Where a drone's tail boom enters the wing, the upper half of the joint needs a smooth cover. Both booms use the same piece: 300 a year.

Take the boom's axis as datum, with lengths aft of the wing's leading edge. The wing's top surface is 34 above the axis at 219 aft and 22 above at 262. It falls to 6 below at the trailing edge, 345 aft. Inside are two ribs with outer faces 24 either side of the axis, and a 34 mm socket that ends at 390. The boom's collar, 69 across, begins there. Between trailing edge and collar this cover sits on its lower half, along a flat joint that falls from 6 to 9 below the axis.

A 6 mm cross pin at 362 aft holds the boom. It is pulled by hand in the field, and its head and clip need seats 71 apart. The ribs take the boom's load; the cover sees air and handling only.

The shape is a body of revolution cut by a curved wing surface, and 300 a year don't repay a mould. It is printed in nylon powder and painted.

It swells to 72 across and falls to 68 at the collar. It begins at 219 aft, where it rises out of the wing, with a blunt tip instead of a feather edge that would chip.

Over the wing the wall is 1.2 mm. Behind the trailing edge it has no wing to rest on, so from 335 aft it becomes a cuff 3 to 4 mm thick.

Two 12 mm bosses run from just outside the ribs to 35.5 from the axis. They guide the pin through 6.6 mm holes and give head and clip flat seats. The pin's axis lies above the joint with the lower half, so both bosses are whole.

The model, in build123d:

```python
"""Upper fairing. Y runs aft from the wing's leading edge and Z up. The boom's axis lies at X = 0, Z = 296."""

import math
from build123d import *

CUT = Mode.SUBTRACT
SIDES = (-1, 1)  # right, left
BOND = 0.1
CLEAR = {2.2: 2.6, 2.5: 2.7, 3: 3.4, 4: 4.5, 5: 5.5, 6: 6.6}  # holes that screws pass
CHORD = 345
WING_Z = 310
WING_TILT = 3.5
UPPER = ((1, 8, 35), (1, 31, 25), (1, 104, 18), (1, 252, 12), (1, 620, 14.85))  # flat, radius, angle: from the leading edge aft
LOWER = ((1, 6, 60), (1, 27, 22), (1, 200, 8))  # flat-bottomed section
METAL_RIB = 2
BOOM_Z = 296
BOOM_START = 398
BOOM_ROOT_D = 68
COLLAR = 8
PIN_Y = 362
PIN_D = 6
SOCKET_END = BOOM_START - COLLAR
BOOM_RIB_GAP, FAIRING_D, FAIRING_WALL, PIN_HALF = 22, 72, 1.2, 35.5
FAIRING_TIP, CUFF_Y, CUFF_WALL = 219, 335, 3  # the fairings are thicker where they stand free of the wing
NOTCH_HALF = BOOM_RIB_GAP + METAL_RIB + 0.3
WING = Pos(0, 0, WING_Z) * Rot(-WING_TILT, 0, 0)


def sin(degrees):
    return math.sin(math.radians(degrees))


def cos(degrees):
    return math.cos(math.radians(degrees))


def facing(origin, direction):
    return Plane(origin, z_dir=direction).location


def boss(d, start, end, mode=Mode.ADD):
    run = Vector(end) - Vector(start)
    with Locations(facing(start, run)):
        Cylinder(d / 2, run.length, align=(Align.CENTER, Align.CENTER, Align.MIN), mode=mode)


def bore(d, start, end):
    boss(d, start, end, CUT)


def surface(steps, end, inset=0.0, side=1, lift=0.0):
    """One side of an aerofoil, inset from the outside: its flats as two points and its arcs as three. The last flat runs to end."""
    at, heading, runs = Vector(0, 0), 90, []
    inward = lambda h: Vector(sin(h), -cos(h))
    for flat, radius, angle in (*steps, (None, 0, 0)):
        after = at + Vector(cos(heading), sin(heading)) * (flat or (end - at.X) / cos(heading))
        runs.append([at + inward(heading) * inset, after + inward(heading) * inset])
        if radius:
            centre = after + inward(heading) * radius
            runs.append([centre - inward(heading - angle * k / 2) * (radius - inset) for k in range(3)])
            heading -= angle
            at = centre - inward(heading) * radius
    return [[Vector(p.X, lift + side * p.Y) for p in run] for run in runs]


def edges_of(runs):
    return [Edge.make_line(*run) if len(run) == 2 else Edge.make_three_point_arc(*run) for run in runs]


def between(first, second):
    """The face between two such lines."""
    ends = [(first[0][0], second[0][0]), (first[-1][-1], second[-1][-1])]
    face = Face(Wire(edges_of(first) + edges_of(second) + [Edge.make_line(a, b) for a, b in ends if (a - b).length > 1e-6]))
    return face if face.normal_at().Z > 0 else -face


EDGE_Z = surface(LOWER, CHORD)[-1][-1].Y  # the leading edge above the flat bottom


def fairing_body(inset):
    r = FAIRING_D / 2 - inset
    with BuildPart() as body:
        with BuildSketch():
            with BuildLine():
                nose = Spline((0, 125 + inset), (0.62 * r, 152), (r, 230), tangents=((1, 0.3), (0, 1)))
                side = Spline(nose @ 1, (BOOM_ROOT_D / 2 - inset, SOCKET_END - BOND + inset), tangents=((0, 1), (-0.025, 1)))
                Polyline(side @ 1, (0, (side @ 1).Y), nose @ 0)
            make_face()
        revolve(axis=Axis.Y)
    return Pos(0, 0, BOOM_Z) * body.part


upper = True

top = surface(UPPER, CHORD + BOND, -BOND, 1, EDGE_Z)
with BuildSketch(Plane.YZ) as room:
    if upper:
        Polygon((170, 30), (CHORD + 2 * BOND, 1), (420, 1), (420, 80), (170, 80), align=None)
        add(between(top, [[Vector(-BOND, -1), Vector(CHORD + 2 * BOND, -1)]]), mode=CUT)
    else:
        Polygon((100, -BOND), (CHORD + 0.3, -BOND), (CHORD + 0.3, 1 - BOND), (420, 1 - BOND), (420, -60), (100, -60), align=None)
with BuildPart() as hollow:
    add(fairing_body(FAIRING_WALL))
    split(bisect_by=Plane.XZ.offset(-CUFF_Y))
with BuildPart() as half:
    add(fairing_body(0))
    add(hollow.part, mode=CUT)
    boss(BOOM_ROOT_D - 2 * CUFF_WALL, (0, CUFF_Y, BOOM_Z), (0, SOCKET_END, BOOM_Z), CUT)
    extrude(WING * room.sketch, 50, both=True, mode=Mode.INTERSECT)
    if upper:
        split(bisect_by=Plane.XZ.offset(-FAIRING_TIP), keep=Keep.BOTTOM)  # a blunt tip
        for side in SIDES:
            boss(12, (side * NOTCH_HALF, PIN_Y, BOOM_Z), (side * PIN_HALF, PIN_Y, BOOM_Z))
        bore(CLEAR[PIN_D], (-50, PIN_Y, BOOM_Z), (50, PIN_Y, BOOM_Z))

result = half.part
```
